Cables pass down through a honeycomb deck at three ports, and need a smooth, closed way through.

The deck is 110 mm thick. From its top face down there is a steel skin with a 44 mm hole, a core with a 45 mm hole, and a bottom skin with a 44.4 mm hole, all on one axis. The deck is bonded upside down, on a flat plate with a pocket at each port for what stands above the skin, and your part goes into the top skin first; core and bottom skin are then threaded over it, so it must guide them.

One port takes a plastic cable guide with a spigot 37.9 mm across and 6 mm long, and a head 52 mm across that rests on your part. Screw holes in the deck leave a circle of 64 mm free round each port. Loads are only those of hands and cables. Six a year.

One plain tube with a collar lines the port, closes the core and serves as the pilot for bonding. I turn it from 6061 bar and drill it through.

The outside is 43.7 mm. That leaves 0.15 mm of glue all round in the top skin, 0.35 mm in the bottom skin and 0.65 mm in the core, so each layer slips over easily while the top skin alone fixes the position.

The bore is 38 mm to take the guide's spigot, which leaves a wall of 2.85 mm. The collar is 58 mm across and 2 mm high. It laps the skin by 7 mm, stops the sleeve at the right depth, carries the guide's head and stays inside the free circle.

The sleeve ends flush with the deck's underside. Its upper mouth has a 1 mm chamfer, so that cables don't lie on a sharp edge.

The model, in CadQuery:

```python
"""Port sleeve."""

import cadquery as cq

LEAD_IN = 0.5
BOND = 0.1  # usual play across a bonded seat; the sleeve has three times that
DECK_T = 110
PORT_D, PORT_BORE, PORT_COLLAR_D, PORT_COLLAR_H = 44, 38, 58, 2


def half_section(*points):
    """A turned outline from (diameter, z) points."""
    return cq.Workplane("XZ").polyline([(d / 2, z) for d, z in points]).close()


d = PORT_D - 3 * BOND
result = half_section(
    (PORT_BORE + 1, -DECK_T),
    (d - 1, -DECK_T),
    (d, LEAD_IN - DECK_T),
    (d, 0),
    (PORT_COLLAR_D, 0),
    (PORT_COLLAR_D, PORT_COLLAR_H - LEAD_IN),
    (PORT_COLLAR_D - 1, PORT_COLLAR_H),
    (PORT_BORE + 2, PORT_COLLAR_H),
    (PORT_BORE, PORT_COLLAR_H - 1),
    (PORT_BORE, LEAD_IN - DECK_T),
).revolve(360, (0, 0, 0), (0, 1, 0))
```
